The rear door of a small vacuum chamber is held shut by an M8 swing bolt with a star knob. Please design the piece on the door that the bolt swings into and the knob presses on.

Measure from the bolt's centreline and the chamber flange's face:
- The bolt swings out sideways, away from the door. Its thread runs from 24 to 46 off the face. The knob's hub is 18 across.
- The bolt's bearing block reaches up to 18.
- The door's edge is 27 from the bolt, with a 1 mm chamfer. Its outer face is at 20.
- The door has two M6 threads, 12 deep, 43 and 65 from the bolt and level with it.

The knob only starts the seal; air pressure then holds the door. Allow 2 N m by hand, which is about 1.25 kN in the bolt (2 / (0.2 x 0.008)). It sits in room air. We need 30 a year.

The bolt has to leave sideways with its knob still on, so the part is a fork with an open slot. The slot is 9 wide for the 8 mm bolt and ends in a half circle round the bolt's centre. The arms beside it are 8.5 wide and run 11 past the bolt, so they carry the 18 mm hub on both sides.

It is milled from 304 flat bar, 86 x 26 x 12. Its flat underside lies on the door and passes 2 above the bearing block. The 12 mm thickness puts the knob's seat at 32, which leaves 14 of thread for the knob.

The fork bends most over the door's edge: 1250 N x 28 / (26 x 12² / 6) = 56 MPa, far below the yield of 304. Two 6.6 holes take M6 screws into the door, and with two of them the fork can't turn.

CAD program (CadQuery, mm):

```python
"""Latch fork.

The origin lies on the bolt's centreline, level with the door's outer face, 20 off the flange's face.
x runs toward the door, z away from the chamber. LATCH_X and LATCH_SCREW_XS count from the door's middle.
"""

import cadquery as cq

CLEAR = {3: 3.4, 4: 4.5, 5: 5.5, 6: 6.6, 8: 9}
LATCH_SCREW_XS = (-90, -112)
STRAP_T = 12
LATCH_X = -155

x0, x1 = -11, LATCH_SCREW_XS[0] + 10 - LATCH_X
fork = (
    cq.Workplane("XY")
    .center((x0 + x1) / 2, 0)
    .rect(x1 - x0, 26)
    .extrude(STRAP_T)
    .edges("|Z")
    .fillet(3)
    .faces(">Z")
    .workplane(origin=(0, 0, 0))
    .pushPoints([(x0, 0)])
    .slot2D(-2 * x0 + 9, 9)
    .cutThruAll()
    .faces(">Z")
    .workplane(origin=(0, 0, 0))
    .pushPoints([(x - LATCH_X, 0) for x in LATCH_SCREW_XS])
    .hole(CLEAR[6])
)

result = fork
```
